- Joins the upper thigh of a humanoid's left leg to the knee housing.
- Datum: thigh's turning axis at its top face; x to the robot's left, y back, z up.
- Thigh above: a fork with cheeks from y = ±36 to ±44, x = -22 to 58, ending at z = -215 in inward hooks 3 deep and 5 high. M5 screws at x = -2 and 38, z = -203, from front and back.
- Knee housing below: a tongue y = ±36, x = -13 to 54, top at z = -243, with grooves 3 deep at z = -264 to -259. M5 threads at x = 1 and 35, z = -254, front and back.
- Knee motor: passes through along x, 47 across with its collar, at y = 0, z = -240.5.
- Knee's cable: runs down the back at x = 18, and is tied to a bridge on the band at z = -240.
- The leg is assembled sideways, along x.
- Knee moment about x: 160 N m at peak.
- Dry rooms. 5 needed a year.

The moment pulls one side of the leg apart with 160 / 0.069 = 2.3 kN. Screws into nylon would creep under that, so hooks carry it and the screws only keep the cheeks closed.

Upward the band is a tongue, 72 thick and 23 high, grooved for the thigh's hooks. Downward it is a fork with hooks of its own. With 2.9 mm of overlap the upper hooks bear 2.3 kN over 80 mm at 10 MPa, and the lower ones over 67 mm at 12 MPa. That equals what I allow PA12 for lasting load, and here it comes only at peak.

Sintering gives the shape. The hook faces are then milled, since loose hooks would let the knee rock. An arch, 50 wide, clears the motor's collar by 1.5. A central opening, 44 wide, lightens the tongue and still leaves 14 mm of wall for the M5 inserts.

CAD program (build123d, mm):

```python
"""Thigh band left."""

import math
from functools import cache
from build123d import *

BEARINGS = {"6001": (12, 28, 8), "6800": (10, 19, 5), "6901": (12, 24, 6), "MR128": (8, 12, 3.5), "6804": (20, 32, 7),  # ISO 15
            "6805": (25, 37, 7), "6806": (30, 42, 7), "6808": (40, 52, 7), "6810": (50, 65, 7)}
CLEARANCE = {2: 2.4, 2.5: 2.9, 3: 3.4, 4: 4.5, 5: 5.5}  # ISO 273, medium
COUNTERBORE = {2: 4.6, 2.5: 5.4, 3: 6.5, 4: 8, 5: 9.5}
INSERT_LENGTH = {3: 6, 4: 8, 5: 10}
TIP_ROOM = 2        # free depth behind an insert
RING_PRESS = 0.01   # interference on the diameter under a thin bearing's inner ring, k5, and round the eccentric's nose bearing, N7
PRINT_PLAY = 0.3    # on the diameter, between a printed spigot and its bore
SLIP = 0.02         # play of a reamed bore on a gearhead's shaft or a pin, H7/h6
FORK_PLAY = 0.2     # across a printed fork, whose screws draw its cheeks onto the tongue
LOBES = 21          # hardened pins, bedded in the ring; a disc has one lobe less, and the stage gives 20:1
ROLLER_PLAY = 0.03  # on the diameter, in a cam's roller bearing
GEARHEAD_RATIO = 26.9  # the train passes 62%: gearhead 81%, spur pair 97%, cycloid 79%
SIDE_GAP = 1        # between turning and standing faces
MAGNET_LENGTH = 6
BOARD_SENSOR_Y = -19


class Drive:
    """Sizes that follow from those of a drive class."""

    def __init_subclass__(d):
        d.offset = d.module * (d.pinion_teeth + d.wheel_teeth) / 2
        d.wheel_room = d.module * (d.wheel_teeth + 2) + 2 * d.tip_room
        d.pinion_room = d.module * (d.pinion_teeth + 2) + 2 * SIDE_GAP
        d.gear_z = d.idler_boss + SIDE_GAP / 2
        d.floor_z = d.gear_z + d.gear_width + SIDE_GAP / 2
        d.motor_z = d.floor_z + d.motor_wall
        d.ring_z = d.floor_z + d.floor
        d.drum_z = d.ring_z + d.ring_width
        d.disc_bore = d.cam_d + 2 * d.roller_d + ROLLER_PLAY
        d.shaft_d, d.shaft_seat, d.shaft_bearing_width = BEARINGS[d.shaft_bearing]
        d.hub_d, d.seat_d, d.seat_width = BEARINGS[d.output_bearing]
        d.nose_d, d.tail_d, d.hub_seat_d = d.shaft_d + RING_PRESS, d.shaft_d - RING_PRESS, d.hub_d + RING_PRESS
        d.ring_bore, d.sleeve_d = d.lobe_circle + 0.4, d.seat_d + 5
        d.flange_z = math.ceil(d.drum_z) + SIDE_GAP
        d.middle_z = (d.ring_z + d.flange_z) / 2
        d.bearing_z = d.flange_z + d.flange + SIDE_GAP
        d.magnet_z = d.bearing_z + d.seat_width + 3
        d.board_z = d.magnet_z + MAGNET_LENGTH / 2 - BOARD_SENSOR_Y
        d.ratio = GEARHEAD_RATIO * d.wheel_teeth / d.pinion_teeth * (LOBES - 1)


class Large(Drive):
    name, length, drum_d, rib_circle, rib_d, bolt, bolt_length = "Large", 124, 100, 110, 12, 5, 50
    cover, idler_boss, floor, motor_wall, wall = 3, 8, 9, 4, 2
    module, pinion_teeth, wheel_teeth, gear_width, hexagon, tip_room = 1.5, 30, 64, 6, 10, 1
    lobe_circle, lobe_d, lobe_length, throw, ring_width, disc_width = 80, 6, 20, 1.5, 15.88, 6.35
    cam_d, cam_width, collar_d, rollers, roller_d, roller_length = 20.4, 6.5, 34, 19, 4, 6  # static rating 15 kN, for 3.9 kN at peak
    pin_circle, pin_d, pin_length, flange_d, flange = 52, 8, 26, 65, 9
    register_d, sleeve_flange, sleeve_window = 92, 4.5, 34
    shaft_bearing, output_bearing, idler_bearing = "6901", "6810", "6805"
    output_circle, output_screws, dowel, pilot, magnet_d, board_r = 38, 6, 6, 25, 58, 33
    motor_d, gearhead_length, motor_length, motor_pilot, motor_circle, motor_screw = 42, 33, 66, 25, 35, 4
    motor_boss, motor_screw_length = 4.5, 10
    rated, peak, speed, amps = 100, 160, 60, 8  # 1148:1; the motor gives 0.14 N m at 8 A and 11500 rpm, and 0.225 at 12.7 A


SIDES = {"left": 1, "right": -1}
KNEE_AT = (5, 0, -311)           # from the thigh yaw face
WRIST_DROP = 162
THIGH_X = (-22, 58)
THIGH_HALF = 44
THIGH_WALL = 8
BAND_Z = (-264, -215)
BAND_TONGUE_TOP = -192
KNEE_TONGUE_TOP = -243
LAP_HALF, HOOK_DEPTH, HOOK_HEIGHT = THIGH_HALF - THIGH_WALL, 3, 5  # the thigh's forks hook into their tongues from the side
TIE_HEIGHT = 5.5
TIES = {
    "Torso base": {hand: ((75 * side, 100, 39), (0, 1, 0), (0, 0, -1)) for hand, side in SIDES.items()}
    | {"waist in": ((-66, 90, 37), (1, 0, 0), (0, -1, 0)), "waist out": ((-75, 90, 32), (0, 0, -1), (0, 1, 0))},
    "Pelvis": {hand: ((169 * side, 142, 25), (7 * side, 0, 4), (4 * side, 0, -7)) for hand, side in SIDES.items()}
    | {"waist": ((-22, 150, 46), (0, 0, 1), (1, 0, 0))},
    "Hip housing": {"lip": ((9, 54, -54), (0, 0, -1), (0, -1, 0)), "under": ((-8, -32, -38), (0, -0.64, -0.77), (-1, 0, 0))},
    "Hip yoke": {"back": ((-14, 47, -112), (0, 1, 0), (0, 0, -1))},
    "Thigh": {"back": ((18, 44, -172), (0, 1, 0), (0, 0, -1))},
    "Thigh band": {"back": ((18, 44, -240), (0, 1, 0), (0, 0, -1))},
    "Shin": {"top": ((-25, 45, -126), (0, 1, 0), (0, 0, -1)), "low": ((20, 41.5, -240), (0, 1, 0), (0, 0, -1))},
    "Rear frame plate": {hand: ((114 * side, 240, TIE_HEIGHT), (0, 0, -1), (0, 1, 0)) for hand, side in SIDES.items()},  # its own edge bars
    "Shoulder root": {"in": ((112, 76, 333), (0, 0, 1), (0, -1, 0)), "out": ((151, 80, 366), (0, 0, 1), (1, 0, 0))},
    "Shoulder housing": {"in": ((-42, -25, 36), (0, 0, 1), (1, 0, 0)), "out": ((-50, 13, 36), (0, 0, 1), (0, 1, 0))},
    "Rear strap": {"back": ((0, 70, -20), (0, 1, 0), (0, 0, -1))},
    "Forearm": {"back": ((0, 34, -80), (0, 1, 0), (0, 0, -1)), "wrist": ((0, 34, 16 - WRIST_DROP), (0, 1, 0), (-1, 0, 0))},
    "Wrist fork": {"back": ((8, 30, -10), (0, 1, 0), (1, 0, 0))},
    "Neck bracket": {"side": ((-25.5, -16, 34), (-1, 0, 0), (0, 0, 1))},
    "Head frame": {"back": ((-24, -58, 60), (0, 1, 0), (1, 0, 0))},
}
ADD = Mode.ADD
CUT = Mode.SUBTRACT
X, Y, Z = Vector(1, 0, 0), Vector(0, 1, 0), Vector(0, 0, 1)
HERE = Location()


def grid(us, vs):
    return [(u, v) for u in us for v in vs]


def both(value):
    return -value, value


def mirrored(points):
    """A whole outline from its half."""
    return points + [(-p[0], *p[1:]) for p in reversed(points) if p[0]]


def frame(origin, z, x=None):
    return Plane(origin=origin, x_dir=x or (Y if abs(Vector(z).X) > 0.9 else Y.cross(z) if abs(Vector(z).Y) < 1e-9 else X), z_dir=z).location


def outline(points):
    """A polygon; a third number rounds that corner."""
    area = sum(a[0] * b[1] - b[0] * a[1] for a, b in zip(points, points[1:] + points[:1]))
    with BuildSketch() as sketch:
        Polygon(*[p[:2] for p in points][::1 if area > 0 else -1], align=None)
        for radius in sorted({p[2] for p in points if len(p) > 2 and p[2]}):
            corners = [p[:2] for p in points if p[2:] == (radius,)]
            fillet([v for v in sketch.vertices() if any(math.dist((v.X, v.Y), c) < 1e-4 for c in corners)], radius)
    return sketch.sketch


def rectangle(u, v, radius=0):
    return outline([(u[0], v[0], radius), (u[1], v[0], radius), (u[1], v[1], radius), (u[0], v[1], radius)])


def pad(sketch, axis, span, mode=ADD, at=HERE):
    """Extrudes a sketch over a span of an axis. The sketch is in (y, z), (x, z) or (x, y)."""
    low, high = sorted(span)
    plane, way = {"x": (Plane.YZ.offset(low), X), "y": (Plane.XZ.offset(-low), Y), "z": (Plane.XY.offset(low), Z)}[axis]
    extrude(at * plane.location * sketch, high - low, dir=direction(at, way), mode=mode)


def pocket(sketch, axis, span, at=HERE):
    pad(sketch, axis, span, CUT, at)


def turned(profile, mode=ADD, at=HERE):
    """Revolves a profile of (diameter, z) about z."""
    section = outline([(p[0] / 2, *p[1:]) for p in profile])
    revolve(at * Plane.XZ.location * section, Axis(at.position, direction(at, Z)), mode=mode)


def direction(place, way):
    return (place * Pos(way)).position - place.position


@cache
def hole_tool(*steps):
    """A stepped hole: (diameter, from z, to z) in rising order."""
    profile = [p for d, low, high in steps for p in ((d, low), (d, high))]
    with BuildPart() as tool:
        turned([(0, steps[0][1]), *profile, (0, steps[-1][2])])
    return tool.part


class Screws:
    """A pattern of like screws. Each seat lies under a head, with its z pointing out of the work;
    grip is the thickness that they clamp."""

    def __init__(self, size, length, grip, axis, level, spots, head="ISO4762", at=HERE):
        self.size, self.length, self.grip, self.head, self.spots = size, length, grip, head, spots
        way = {"x": X, "y": Y, "z": Z}[axis[1]] * (1 if axis[0] == "+" else -1)
        index = "xyz".index(axis[1])
        self.seats = [at * frame((*spot[:index], level, *spot[index:]), way) for spot in spots]

    def cut(self, at, *steps):
        add([at * seat * hole_tool(*steps) for seat in self.seats], mode=CUT)

    def clearance_holes(self, sunk=0, at=HERE):
        if self.head == "ISO10642":
            with Locations([at * seat for seat in self.seats]):
                CounterSinkHole(CLEARANCE[self.size] / 2, 1.12 * self.size, self.grip, 90)
            return
        tapping = self.head == "TAPPING"
        shank = (self.size + 0.4 if tapping else CLEARANCE[self.size], -self.grip, 0)
        head_d = COUNTERBORE[self.size] if self.head == "ISO4762" else 2 * self.size + 0.6
        self.cut(at, shank, *([(head_d, 0, sunk)] if sunk else []))

    def insert_holes(self, at=HERE):
        floor = -self.grip - INSERT_LENGTH[self.size]
        self.cut(at, (self.size + 0.4, min(floor, -self.length) - TIP_ROOM, floor), (self.size + 1, floor, -self.grip))

    def pilot_holes(self, at=HERE):
        self.cut(at, (round(0.8 * self.size, 1), -self.length - 1, -self.grip))


def tie_bridges(piece):
    """Bridges for cable ties on the link being built."""
    add([frame(*tie) * tie_bridge() for tie in TIES[piece].values()])


@cache
def tie_bridge():
    with BuildPart() as bridge:
        pad(outline([(-7, -2), (7, -2), (7, TIE_HEIGHT, 2), (-7, TIE_HEIGHT, 2)]), "y", both(2.5))
        pocket(rectangle(both(3), (-2, TIE_HEIGHT - 2.5)), "y", both(2.5))
    return bridge.part


THIGH_MIDDLE = sum(THIGH_X) / 2
BAND_SCREWS, KNEE_SCREWS = ([Screws(5, 16, THIGH_WALL, way, side * THIGH_HALF, grid((THIGH_MIDDLE - half, THIGH_MIDDLE + half), [z]), "ISO7380")
                             for way, side in (("-y", -1), ("+y", 1))] for half, z in ((20, -203), (17, -254)))


def cheek_outline(half, bottom, top, radius):
    return outline(mirrored([(half, bottom), (half, top, radius)]))


def hooked_fork(tip, root):
    """Cuts a fork whose cheeks end in hooks. These carry the knee's moment; the screws only close the cheeks."""
    half, top = LAP_HALF + FORK_PLAY / 2, tip + HOOK_HEIGHT
    pocket(outline(mirrored([(half - HOOK_DEPTH, tip), (half - HOOK_DEPTH, top), (half, top), (half, root + PRINT_PLAY)])), "x", THIGH_X)


def hook_grooves(tip, span):
    """Cuts a tongue's grooves for the hooks of a fork that ends at tip."""
    low, high = tip, tip + HOOK_HEIGHT + 2 * SLIP
    for side in both(1):
        pocket(rectangle(span, (low, high)), "y", (side * (LAP_HALF - HOOK_DEPTH), side * THIGH_HALF))


@cache
def make_thigh_band():
    (inner, outer), (bottom, top) = THIGH_X, BAND_Z
    motor_top = KNEE_AT[2] + Large.offset + 25
    with BuildPart() as band:
        pad(outline([(inner, top), (inner, top - 14), (inner + 9, top - 24, 6), (inner + 9, bottom), (outer - 4, bottom), (outer, top)]), "y", both(THIGH_HALF))
        pad(rectangle(THIGH_X, both(LAP_HALF), 2), "z", (top, BAND_TONGUE_TOP))
        hook_grooves(top, THIGH_X)
        hooked_fork(bottom, KNEE_TONGUE_TOP)
        pocket(cheek_outline(25, bottom, motor_top, 22), "x", THIGH_X)
        pocket(rectangle((inner + 8, outer - 8), both(22), 4), "z", (bottom, BAND_TONGUE_TOP))
        for upper, lower in zip(BAND_SCREWS, KNEE_SCREWS):
            upper.insert_holes()
            lower.clearance_holes()
        tie_bridges("Thigh band")
    return band.part


result = make_thigh_band()
```
